This part closes the top of a small electric robot gripper, which hangs from it. Datum: middle of the joint with the housing, x along the 52 mm side, y to the back, z up.
- Housing: 52 x 34, corners R3; M4 threads 8.5 deep at (±12, ±13); 2.5 mm dowels standing 3.5 at (±23, -14).
- Robot plate on top: M4 screws at (±21.5, -12) and (-21.5, 12); 4 mm dowel at (0, -9.5).
- Cable: rises in a 7.5 mm sleeve at (21.5, 10.5). The sleeve's 10 mm flange lies sunk in the housing and must stay there.
- Inside: a 24 mm encoder, screw heads to z 11.3, plug to 12.2; a 3.2 mm wire bundle crosses above it from x 21. Wires from a pocket 10.4 x 25.8 at x -18.8 need 5 mm to bend.
- Height: 22 at most.
- Load: 2.7 kg, bumps of 150 N.
- Indoors, IP40; 1,500 a year.

The cap carries the gripper and also has to swallow the encoder and its wires. It is milled from 6061 aluminium, 18 mm high.

Four M4 x 20 screws pass through 13 mm and leave 7 mm in the housing's threads. Their pockets are 5 mm deep, so the 4 mm heads stay below the robot plate. The left dowel has a round hole and the right one a slot that points at it, so the spacing need not be exact.

The encoder's room is 12 mm deep, 0.7 over the screw heads. A channel of 42 x 12 mm goes up to 16 for the wire bundle and leaves a 2 mm roof. Over the ends of the wires' pocket the relief is only 6 mm, because the M4 holes from above end 1.3 mm higher.

The back right corner is notched for the cable. The 7.6 mm hole in the notch's floor passes the sleeve but holds down the 10 mm flange.

CAD program (CadQuery, mm):

```python
"""Top cap."""

from math import radians, sqrt, tan
import cadquery as cq

PITCH = {2: 0.4, 3: 0.5, 4: 0.7, 5: 0.8}
TAP_DRILL = {2: 1.6, 3: 2.5, 4: 3.3, 5: 4.2}
CLEAR = {2: 2.4, 2.5: 2.7, 3: 3.4, 4: 4.5}
DRILL_POINT = 140
RUN_OUT = 3  # pitches of plain hole under a blind thread
LEAD_IN = 0.3
SLOT_PLAY, SLOT_FIT = 0.5, 0.02  # the second dowel of a pair stands in a slot that points at the first: its play along and across
THICK = 34
WIDTH = 52  # of the upper body
HEIGHT = 138
RAIL_Z, RAIL_H = 28, 11
SCREW_Y = 13
BODY_Z = RAIL_Z + RAIL_H
BODY_H = 81  # to the cap's seam
EDGE_R = 3
MOUNT_DOWEL = 4
MOUNT_DOWEL_DEEP = 4
SIDE_ROOM_X = 18.8
SIDE_ROOM_L = 25.8
SIDE_ROOM_W = 10.4
CAP_Z = BODY_Z + BODY_H
CAP_H, CAP_EDGE = HEIGHT - CAP_Z, 0.5
CAP_SCREW = 4
CAP_SCREW_X = 12
CAP_SCREWS = [(i * CAP_SCREW_X, j * SCREW_Y) for i in (-1, 1) for j in (-1, 1)]
PIN = 2.5
PIN_DEEP = 4.5
CAP_PINS = [(i * (WIDTH / 2 - EDGE_R), EDGE_R - THICK / 2) for i in (-1, 1)]  # both at the front: the cap fits one way only
SCALLOP_R, SCALLOP_DEEP = 4, 5
TOP_THREAD, TOP_DEEP, TOP_X, TOP_Y = 4, 8, 21.5, 12
TOP_HOLES = [(-TOP_X, -TOP_Y), (TOP_X, -TOP_Y), (-TOP_X, TOP_Y)]
TOP_DOWEL = (0, -9.5)
CABLE_X = 21.5
CABLE_Y = 10.5
NOTCH_R, NOTCH_EDGE_R, NOTCH_Z, SEAT_Z = 5, 1, 6.5, 5
CAP_ROOM_D, CAP_ROOM_H, CAP_ROOM_R = 26, 12, 3.5
CAP_ROOM_X, CAP_ROOM_Y, LOOM_ROOM_Y = 23.5, 8.5, 3.5
PLUG_ROOM_H = 6  # over the whole of the wires' pocket
LOOM_WAY_L, LOOM_WAY_W, LOOM_WAY_H = 42, 12, 16  # a channel in the roof, where the cores cross the encoder
BUSH_D = 7.5
BUSH_PLAY = 0.1


def drilled_depth(thread, deep):
    return deep + RUN_OUT * PITCH[thread]


def point_height(d):
    return d / 2 / tan(radians(DRILL_POINT / 2))


def turned(*corners):
    """A body of revolution about z through these (radius, z) corners."""
    return cq.Workplane("XZ").polyline(corners).close().revolve(360, (0, 0), (0, 1))


def tapped(thread, deep):
    """What a blind tapped hole takes away, from z = 0 down."""
    r, core, floor = thread / 2, TAP_DRILL[thread] / 2, -drilled_depth(thread, deep)
    return turned((0, 0), (r, 0), (r, -deep), (core, -deep), (core, floor), (0, floor - point_height(2 * core)))


def reamed(d, deep, lead_in=LEAD_IN):
    """What a flat-bottomed dowel hole with its lead-in takes away, from z = 0 down."""
    return turned((0, 0), (d / 2 + lead_in, 0), (d / 2, -lead_in), (d / 2, -deep), (0, -deep))


def block(x, y, length, width, r, height):
    """A block with rounded upright edges, its low corner at (x, y, 0)."""
    return cq.Workplane().box(length, width, height, centered=False).edges("|Z").fillet(r).translate((x, y, 0))


def plain_cap(height):
    return block(-WIDTH / 2, -THICK / 2, WIDTH, THICK, EDGE_R, height)


def notched_cap(height):
    """The cap with the cable notch."""
    x, y = CABLE_X - NOTCH_R, CABLE_Y - NOTCH_R
    return (
        plain_cap(height)
        .cut(block(x, y, THICK, THICK, NOTCH_R, height))
        .edges("|Z")
        .edges(cq.selectors.NearestToPointSelector((WIDTH / 2, y, height / 2)))
        .fillet(NOTCH_EDGE_R)
    )


def scalloped_cap(height):
    """The cap with the cable notch and the four screw pockets."""
    a, b, e, r = WIDTH / 2, THICK / 2, EDGE_R, SCALLOP_R
    near, far = CAP_SCREW_X - 2 * r, CAP_SCREW_X + 2 * r
    notch_y, pocket_y = CABLE_Y - NOTCH_R, SCREW_Y - r
    meet_x = CABLE_X - sqrt(NOTCH_R**2 - (CABLE_Y - pocket_y) ** 2)
    return (
        cq.Workplane()
        .moveTo(-near, -b)
        .lineTo(near, -b)
        .tangentArcPoint((r, r))
        .tangentArcPoint((2 * r, 0))
        .tangentArcPoint((r, -r))
        .lineTo(a - e, -b)
        .tangentArcPoint((e, e))
        .lineTo(a, notch_y - NOTCH_EDGE_R)
        .tangentArcPoint((-NOTCH_EDGE_R, NOTCH_EDGE_R))
        .lineTo(CABLE_X, notch_y)
        .tangentArcPoint((meet_x, pocket_y), relative=False)
        .lineTo(CAP_SCREW_X, pocket_y)  # this pocket opens into the notch
        .tangentArcPoint((-r, r))
        .tangentArcPoint((-r, r))
        .lineTo(-near, b)
        .tangentArcPoint((-r, -r))
        .tangentArcPoint((-2 * r, 0))
        .tangentArcPoint((-r, r))
        .lineTo(e - a, b)
        .tangentArcPoint((-e, -e))
        .lineTo(-a, e - b)
        .tangentArcPoint((e, -e))
        .lineTo(-far, -b)
        .tangentArcPoint((r, r))
        .tangentArcPoint((2 * r, 0))
        .tangentArcPoint((r, -r))
        .close()
        .extrude(height)
        .edges("|Z")
        .edges(cq.selectors.NearestToPointSelector((meet_x, pocket_y, height / 2)))
        .fillet(NOTCH_EDGE_R)
    )


def cap_room():
    """Room for the encoder and the leads, clear of the notch."""
    return (
        cq.Workplane()
        .circle(CAP_ROOM_D / 2)
        .extrude(CAP_ROOM_H)
        .union(block(-CAP_ROOM_X, -CAP_ROOM_Y, CAP_ROOM_X, 2 * CAP_ROOM_Y, CAP_ROOM_R, CAP_ROOM_H))
        .union(block(0, -CAP_ROOM_Y, CAP_ROOM_X, CAP_ROOM_Y + LOOM_ROOM_Y, CAP_ROOM_R, CAP_ROOM_H))
    )


def plug_room():
    return cq.Workplane().center(-SIDE_ROOM_X, 0).slot2D(SIDE_ROOM_L, SIDE_ROOM_W, 90).extrude(PLUG_ROOM_H)


top_hole = tapped(TOP_THREAD, TOP_DEEP)
dowel, pin = reamed(MOUNT_DOWEL, MOUNT_DOWEL_DEEP), reamed(PIN, PIN_DEEP)

cap = (
    plain_cap(SEAT_Z)
    .union(notched_cap(CAP_H - SCALLOP_DEEP))
    .union(scalloped_cap(CAP_H))
    .faces(">Z")
    .edges()
    .chamfer(CAP_EDGE)
)

# The ear behind the cable, which slopes down to the notch's floor
ear = (
    cq.Workplane("XY", origin=(0, 0, SEAT_Z))
    .moveTo(CABLE_X, 0)
    .lineTo(CABLE_X, CABLE_Y - NOTCH_R)
    .threePointArc((CABLE_X - NOTCH_R / 2, CABLE_Y - NOTCH_R / 2), (CABLE_X, CABLE_Y))
    .lineTo(WIDTH / 2, CABLE_Y)
    .lineTo(WIDTH / 2, THICK / 2 - EDGE_R)
    .tangentArcPoint((-EDGE_R, EDGE_R))
    .lineTo(0, THICK / 2)
    .lineTo(0, 0)
    .close()
    .extrude(NOTCH_Z - SEAT_Z)
)
slope = (
    cq.Workplane("YZ", origin=(CABLE_X, 0, 0))
    .polyline([(CABLE_Y, SEAT_Z), (CABLE_Y + NOTCH_Z - SEAT_Z, NOTCH_Z), (CABLE_Y, NOTCH_Z)])
    .close()
    .extrude(WIDTH)
)
cap = (
    cap.union(ear)
    .cut(slope)
    .copyWorkplane(cq.Workplane(cq.Plane((CABLE_X, CABLE_Y, 0), (1, 0, 0), (0, 0, -1))))
    .pushPoints([(0, 0)])
    .cskHole(BUSH_D + BUSH_PLAY, BUSH_D + BUSH_PLAY + 2 * LEAD_IN, 90, CAP_H)
)

cap = cap.cut(cq.Workplane().pushPoints(CAP_SCREWS).circle(CLEAR[CAP_SCREW] / 2).extrude(CAP_H))
for x, y in TOP_HOLES:
    cap = cap.cut(top_hole.translate((x, y, CAP_H)))
cap = cap.cut(dowel.translate((*TOP_DOWEL, CAP_H)))

cap = (
    cap.cut(cap_room())
    .cut(plug_room())
    .cut(cq.Workplane().slot2D(LOOM_WAY_L, LOOM_WAY_W).extrude(LOOM_WAY_H))
    .cut(pin.rotate((0, 0, 0), (1, 0, 0), 180).translate((*CAP_PINS[0], 0)))
)

# The slot for the second dowel of the pair
x, y = CAP_PINS[1]
slot = cq.Workplane().center(x, y).slot2D(PIN + SLOT_PLAY, PIN + SLOT_FIT).extrude(PIN_DEEP)
cap = (
    cap.cut(slot)
    .edges(cq.selectors.BoxSelector((x - PIN, y - PIN, -0.1), (x + PIN, y + PIN, 0.1), boundingbox=True))
    .chamfer(LEAD_IN)
)

result = cap
```
